- A guard bar over the top rear edge of a tilting loudspeaker panel; its tail also stops the upward tilt.
- Datum: y forward from above the pivot, x right from the screw line, z up from the bar's seat, which is 12 mm above the pivot.
- Seat: the 6 mm wide edge of a side plate, centred on x 0 and widened to x -16.5 from y 11 forward, with M3 threads at y -1 and 35.
- Panel: its top rear edge is at y 51, z -0.7; from there its top falls away forward.
- Fixed arm: x 2 to 12, top face at z -2.6, parallel to the seat when the panel is upright. The tail should meet it at 7 to 8 degrees of upward tilt.
- At that stop the arm pushes the tail up with as much as 150 N.
- Outdoors, knocks; 100 needed a year.

The stop angle sets the tail's length. Ending at y -19, its lower edge comes down on the arm at 7.6 degrees. The bar reaches out to x 6, so it overlaps the arm by 4 mm.

The tail then bends about the rear screw: 150 N x 18 mm = 2.7 N m. A flat bar 18 mm wide and 3 mm thick, less the screw hole, would see 123 MPa, which 6061-T6 bears. A rib 3 mm wide and 3 mm high along the top brings that down to about 100 MPa and makes the bar nearly three times as stiff against knocks. It runs beside the screws, at x -4.5, and leaves room for their heads.

Forward, the bar ends at y 66 and covers the panel's first 15 mm. Its front right corner is cut off at a slant. It is milled from 6061, with the rib's top edges broken by 0.3 mm.

CAD program (CadQuery, mm):

```python
"""Right rail."""

import cadquery as cq

M3_CLEAR = 3.4
RAIL_T = 3
RAIL_FRONT = 66
RAIL_SPLAY = 12
RAIL_RIB = 3
RAIL_SCREW_US = (-1, 35)
RIGHT_RAIL = dict(left=-12, right=6, rear=-19, rib=-4.5, nose=0.5)


def rail_outline(left, right, rear, rib, nose):
    return [(left, rear), (right, rear), (right, RAIL_FRONT - RAIL_SPLAY), (nose, RAIL_FRONT), (left, RAIL_FRONT)]


sizes = RIGHT_RAIL

plate = (
    cq.Workplane("XY")
    .polyline(rail_outline(**sizes))
    .close()
    .pushPoints([(0, u) for u in RAIL_SCREW_US])
    .circle(M3_CLEAR / 2)
    .extrude(RAIL_T)
)

rib = (
    cq.Workplane("XY", origin=(sizes["rib"], sizes["rear"] + 1, RAIL_T))
    .box(RAIL_RIB, RAIL_FRONT - sizes["rear"] - 1, RAIL_RIB, centered=(True, False, False))
    .edges("|Z and <Y")
    .fillet(RAIL_RIB / 2 - 0.1)
    .faces(">Z")
    .edges()
    .chamfer(0.3)
)

result = plate.union(rib)
```
